- Forms one long side of the base under a vibratory screen. It carries two of the four springs and the control post.
- Datum: the middle of its length, and the floor. Its upright outer face is the datum across.
- End members: inner faces at ±588 mm. Their top flanges cover the last 31 mm at each end, underside 101 mm high. Their foot flanges lie 15 to 19 mm high and reach 44 mm outward.
- Spring plates: top faces 101 mm high, spring axes at ±504 mm and 88 mm inward, up to 0.8 kN each. The floor feet stand at ±608 mm.
- Post foot on the outer face, earthed through it: four M8 bolts, 90 mm along by 44 mm high, centred at -302, 60 mm up.
- M6 earth screw at -194, 78 mm up. M5 cord clips at -100 and +40, 85 mm up.
- Two cross pipes end on the inner face, at -302 (60 mm up) and -30 (78 mm up). Their air must escape during welding.
- Splashed with compound water. 60 a year.

The springs stand inside this rail and the foot flanges lie outside it, so a Z section serves both. It is 4 mm S235, laser cut and folded: a 90 mm web, a 35 mm top flange turned in over the spring plates, and a 44 mm foot flange turned out.

Along the rail, each spring stands 104 mm from the nearest foot. The web alone sees 800 x 104 / (4 x 90² / 6) = 15 N/mm².

The rail is 1,176 mm long and fits between the end members. Its top flange stops 31 mm short at each end, where theirs begins. The web runs on beneath them as a tab, with one corner rounded to 4 mm to sit in their bend. A 4 mm relief parts each tab from the fold.

The post gets four 9 mm holes and the clips 5.5 mm holes. The earth screw's hole is tapped M6 in the sheet. Two 5 mm holes vent the cross pipes. Paint is kept off the earth point and the post's seat, so that both make contact.

The part in OpenSCAD (millimetres):

```openscad
// Far rail. x = 0 is the middle of the base, so the web's outer face lies at x = 272.
// y runs along the rail from the middle of its length, z up from the floor.

$fn = 96;

NEAR = -1;
FAR = 1;
SIDES = [NEAR, FAR];
BASE_SHEET = 4;  // sheet, and its inner bend radius
BASE_BEND = 4;
CLEAR_5 = 5.5;  // clearance holes
CLEAR_8 = 9;
VENT_D = 5;  // lets the air out of hollows while they are welded
BASE_X = 272;
BASE_LENGTH = 1184;
BASE_Y = 650;
BASE_LOW = 15;
BASE_TOP = 105;
BASE_FLANGE = 35;
FOOT_FLANGE = 44;
WEB_Z = (BASE_LOW + BASE_TOP) / 2;
SPRING_PLATE_Z = BASE_TOP - BASE_SHEET;
CORD_PIPE_Y = 620;
CORD_PIPE_Z = 78;
POST_Y = 348;
COLUMN = 50;
POST_BOLTS = [90, 44];
JUNCTION = [200, 150, 92];
BRACKET_Y = POST_Y + COLUMN / 2;
JUNCTION_Y = BRACKET_Y + BASE_SHEET + BASE_BEND + JUNCTION[1] / 2;
CLIP_FROM = 550;
CLIP_PITCH = 140;
CLIP_Z = 72;
CLIP_REACH = 13;
CLIP_YS = [for (k = [0:1]) CLIP_FROM + k * CLIP_PITCH];
EARTH_Y = JUNCTION_Y;
EARTH_Z = 78;
eps = 0.1;

// The points of a quarter turn about a centre.
function arc(centre, radius, from, to, steps = $fn / 4) =
    [for (k = [0:steps])
        let (a = from + (to - from) * k / steps)
        centre + radius * [cos(a), sin(a)]];

// The four corners of a bolt pattern.
function grid(pitches) =
    [for (i = SIDES, j = SIDES) [i * pitches[0] / 2, j * pitches[1] / 2]];

// Each hole is [y, z, diameter].
FAR_RAIL_TAPS = [[EARTH_Y - BASE_Y, EARTH_Z, 6]];
FAR_RAIL_HOLES = concat(
    [for (p = grid(POST_BOLTS)) [POST_Y - BASE_Y + p[0], WEB_Z + p[1], CLEAR_8]],
    [for (y = CLIP_YS) [y - BASE_Y, CLIP_Z + CLIP_REACH, CLEAR_5]],
    [[POST_Y - BASE_Y, WEB_Z, VENT_D],
     [CORD_PIPE_Y - BASE_Y, CORD_PIPE_Z, VENT_D]]
);
holes = concat(FAR_RAIL_HOLES, FAR_RAIL_TAPS);

end = BASE_LENGTH / 2 - BASE_SHEET;
sole = BASE_LOW + BASE_SHEET;
tangent = SPRING_PLATE_Z - BASE_BEND;
notch = BASE_LENGTH / 2 - BASE_FLANGE;
relief = notch + BASE_SHEET;

// The folded sheet's section, in x and z.
module section() {
    outer = BASE_BEND + BASE_SHEET;
    foot_bend = [BASE_X + BASE_BEND, sole + BASE_BEND];
    top_bend = [BASE_X - outer, BASE_TOP - outer];
    polygon(concat(
        [[BASE_X + FOOT_FLANGE, sole]],
        arc(foot_bend, BASE_BEND, 270, 180),
        arc(top_bend, outer, 0, 90),
        [[BASE_X - BASE_FLANGE, BASE_TOP],
         [BASE_X - BASE_FLANGE, BASE_TOP - BASE_SHEET]],
        arc(top_bend, BASE_BEND, 90, 0),
        arc(foot_bend, outer, 180, 270),
        [[BASE_X + FOOT_FLANGE, BASE_LOW]]
    ));
}

module both_ends() {
    for (way = SIDES)
        mirror([0, way < 0 ? 1 : 0, 0])
            children();
}

module tab() {
    translate([BASE_X - BASE_SHEET, 0, 0])
        rotate([90, 0, 90])
            linear_extrude(BASE_SHEET)
                polygon(concat(
                    [[relief, WEB_Z], [end, WEB_Z]],
                    arc([end - BASE_BEND, tangent], BASE_BEND, 0, 90),
                    [[relief, SPRING_PLATE_Z]]
                ));
}

difference() {
    union() {
        difference() {
            rotate([90, 0, 0])
                linear_extrude(2 * end, center = true)
                    section();
            both_ends()
                translate([0, notch, tangent])
                    cube([BASE_X + eps, end - notch + eps, BASE_TOP - tangent + eps]);
        }
        both_ends() tab();  // a relief parts it from the fold
    }
    for (h = holes)
        translate([BASE_X - BASE_SHEET - eps, h[0], h[1]])
            rotate([0, 90, 0])
                cylinder(d = h[2], h = BASE_SHEET + 2 * eps);
}
```
